A drone's battery hangs under its body in an open-topped polypropylene tub. Two thick leads leave the pack through the tub's front and turn up to a plug under the nose. This part covers that front end and guides the leads.

Datum: the middle of the tub's front face at ground level; forward, sideways and up.

- Tub: 86 mm wide, underside 15 mm up, rim 98.5 mm up, corners of 6 mm radius, walls drafted 1°. Its front has a 68 × 69 mm opening centred 57.5 mm up.
- Leads: 8 AWG silicone, starting 9 mm either side of centre, 28 mm up. The plug is 50 mm forward and 85 mm up.
- Free room: 37 mm forward, down to 10 mm above the ground, and up to the body's underside at 99.5 mm.
- It stays on the tub for good and takes knocks from grass and stones.
- 5,000 a year.

Since the cap never comes off, I mould it in the tub's own material, polypropylene, and weld the two together. Polypropylene also takes knocks without cracking.

The rim laps over the tub in a rebate and stands about 1.2 mm proud, so the weld has a shoulder and the cap can't be pushed back. The tub's draft takes its front further back towards the ground, so the lap shrinks from 2.9 mm at the top to 1.4 mm at the underside. From the rim a 1.8 mm skin bulges 21.5 mm ahead of the tub, which gives the leads room to start their turn upward.

The front then rolls inward to a mouth, 58 mm wide at the bottom, 41 mm at the top and 61.5 mm high. The rolled lip stiffens the opening, and gives the leads a rounded edge to rest on instead of a cut one. The roll alone wouldn't do that: the leads rise over it from below, so they touch it first at its inner end, 16 mm ahead of the tub, where a square corner could chafe through their insulation. I therefore round that corner to 1 mm, which leaves enough of the 1.8 mm lip behind it.

The underside is 13.8 mm above the ground. Skin and lip both draw fore and aft, so the mould parts at the rim and at the front edge of the lip's 1 mm round, without slides. That second line lies right beside where the leads rest, so it must be kept free of flash.

CAD program (build123d, mm):

```python
"""Battery cap. The nose points to -y and the ground is at z = 0; the tub's front face, the brief's datum, is at y = -74."""

import math
from build123d import *

DRAFT = 1
CORNER_R = 0.8
ARM_Z = 116
GAP = 28
PLATE_T = 2.5
FLOOR_Z = ARM_Z - GAP / 2
BELLY_Z = FLOOR_Z - PLATE_T
HOLDER_W = 86
HOLDER_Z = 15
HOLDER_FRONT = -74
HOLDER_BACK = 64
HOLDER_R = 6
COWL = [  # the nose cap from its rim to its crest, and on into its mouth: how far the skin has turned; y; half widths at the bottom and the top, their heights, their corner radii
    (0, -71, 42.7, 44.1, 13.8, 98.5, 7.2, 2.2), (10, -77, 41.7, 42.5, 14.1, 98.3, 8, 5), (20, -83, 39.7, 39.4, 15, 98, 10, 7.5),
    (35, -88.5, 37.3, 35, 17, 97.6, 13.5, 9.5), (55, -93, 35.3, 29.8, 20.5, 96.8, 17.5, 11), (75, -95.5, 33.8, 25, 24.3, 95, 20, 11)]
COWL_MOUTH = [(105, -95.5, 32.2, 23.4, 25.9, 93.6, 18.8, 9.6), (140, -94, 30.2, 21.4, 27.9, 91.6, 17.2, 8), (180, -90, 29, 20.3, 29, 90.5, 16.3, 7)]
COWL_CREST_R, COWL_LIP_R, COWL_T = 2, 1, 1.8
RIM_Z = BELLY_Z - 1  # the tub's rim stands 1 mm clear of the body's underside


def closed(half):
    """A symmetric outline from its left half."""
    return [*half, *[(-x, y) for x, y in reversed(half)]]


def across(y):
    """The upright plane at y, with x to the right and z up; its normal points to the nose."""
    return Plane.XZ.offset(-y)


def rib_section(y, bottom_x, top_x, bottom, top, bottom_r, top_r, inset=0):
    """A cross section of a lofted skin: a trapezoid with round corners."""
    with BuildSketch(across(y)) as section:
        Polygon(*closed([(bottom_x - inset, bottom + inset), (top_x - inset, top - inset)]), align=None)
        fillet(section.vertices().group_by(Axis.Y)[0], bottom_r - inset)
        fillet(section.vertices().group_by(Axis.Y)[-1], top_r - inset)
    return section.sketch


def holder_form(wall, rim=RIM_Z):
    """The tub's outside, or with its wall the room within: a drafted, rounded block with a flat front for the nose cap."""
    top, bottom = BELLY_Z + HOLDER_R, HOLDER_Z + HOLDER_R
    x, front = HOLDER_W / 2 - HOLDER_R, Plane(Pos(0, HOLDER_FRONT + wall, top) * Rot(DRAFT - 90, 0, 0))
    with BuildPart() as form:
        with BuildSketch(Plane.XY.offset(top)):
            Polygon(*closed([(x, HOLDER_FRONT - HOLDER_R), (x, HOLDER_BACK - HOLDER_R)]), align=None)
        extrude(amount=bottom - top, taper=DRAFT)
        offset(amount=HOLDER_R - wall, kind=Kind.ARC)
        split(bisect_by=front)
        if wall:
            fillet(form.faces().sort_by(Axis.Y)[0].edges(), CORNER_R)
        split(bisect_by=Plane.XY.offset(rim), keep=Keep.BOTTOM)
    return form.part


def cowl_skin(rows, wall=0):
    """A stretch of the nose cap's outside, or with its wall of the inside."""
    with BuildPart() as skin:
        loft([rib_section(y + wall * math.sin(math.radians(turn)), *sizes, wall * math.cos(math.radians(turn))) for turn, y, *sizes in rows])
    return skin.part


def cowl_room():
    """The cap's hollow round the mouth's lip, and its rebate on the tub."""
    with BuildPart() as room:
        add(cowl_skin(COWL, COWL_T))
        add(cowl_skin(COWL_MOUTH, COWL_T), mode=Mode.SUBTRACT)
        add(holder_form(0, BELLY_Z))
    return room.part


def cowl_form():
    """It bulges forward from the tub, and rolls in to the mouth that the battery's leads leave by."""
    with BuildPart() as form:
        add(cowl_skin(COWL))
        add(cowl_skin(COWL_MOUTH), mode=Mode.SUBTRACT)
        fillet(form.faces().sort_by(Axis.Y)[0].edges(), COWL_CREST_R)
    return form.part


with BuildPart() as cap:
    add(cowl_form())
    add(cowl_room(), mode=Mode.SUBTRACT)
    lip_y = COWL_MOUTH[-1][1]
    lip_end = cap.faces().filter_by(GeomType.PLANE).filter_by_position(Axis.Y, lip_y - 0.01, lip_y + 0.01)[0]
    fillet(lip_end.inner_wires()[0].edges(), COWL_LIP_R)  # the battery's leads rest here: no flash

result = cap.part
```
